An open ball hopper has a rectangular wall that stands on four corner pieces round a separate floor and lifts out for packing. This piece joins the two at a corner. The same piece must fit all four corners.

Positions run inward along both walls from the wall's lower outer corner, in mm.

- Wall: PP sheet 1.5 thick, bent to an outside radius of 3. Its length and width can be 1 mm out.
- Floor: a rim 2.75 thick, its underside level with the wall's lower edge and its own edges 3 inside the wall's outer faces. It has a 3.4 mm screw hole at (11, 11) and a 3.0 mm locating hole at (6.5, 6.5).
- Load: about 1 N down and 1 N outward from the wall and balls.
- On show; the corners take knocks when the machine is packed.
- 8,000 a year.

Eight thousand a year of a piece this small justifies its own mould, and ABS gives a tough corner with a good surface. The shape is symmetrical about the diagonal, so turning it by quarter turns fits every corner.

It is a 21 mm square tray with two walls. The 2 mm bottom goes under the floor's rim, and the hopper wall drops in between the rim and the bracket. I leave 0.8 mm outside each wall face, because the bent wall can be 1 mm out and must still lift freely.

One M3 screw holds the bracket through a 3.4 mm hole. A tapered peg, 2.6 mm at its foot and 2.2 high, enters the locating hole and stops the bracket turning. It stays below the top of the 2.75 mm rim.

The walls thin from 2 mm at the foot to 1.6 at the top. This draft lets the piece leave a plain two-part mould, parted at its underside, with no slides.

The model, in build123d:

```python
"""Corner bracket. Origin at the lower outer corner of the hopper's wall."""

from build123d import *

M3_WIDE = 3.4
DRAFT = 1
WALL_PLAY = 0.8  # on each side in the brackets: the bent wall holds 1 over its length
BRACKET, BRACKET_H, BRACKET_T, BRACKET_FLOOR = 21, 21, 2, 2
BRACKET_SCREW = 11
BRACKET_PEG = 6.5
PEG_D = 2.6
LOW = (Align.CENTER, Align.CENTER, Align.MIN)
CORNER = (Align.MIN, Align.MIN)

with BuildPart() as bracket:
    with BuildSketch(Plane.XY.offset(-BRACKET_FLOOR)), Locations((-BRACKET_T - WALL_PLAY, -BRACKET_T - WALL_PLAY)):
        RectangleRounded(BRACKET, BRACKET, 1.2, align=CORNER)
    extrude(amount=BRACKET_H, taper=DRAFT * 0.6)
    with BuildSketch(), Locations((-WALL_PLAY, -WALL_PLAY)):
        RectangleRounded(2 * BRACKET, 2 * BRACKET, 2, align=CORNER)
    extrude(amount=BRACKET_H, taper=-DRAFT * 0.6, mode=Mode.SUBTRACT)
    with Locations((BRACKET_PEG, BRACKET_PEG)):
        Cone(PEG_D / 2, PEG_D / 2 - 0.3, 2.2, align=LOW)
    with Locations((BRACKET_SCREW, BRACKET_SCREW)):
        Hole(M3_WIDE / 2)

result = bracket.part
```
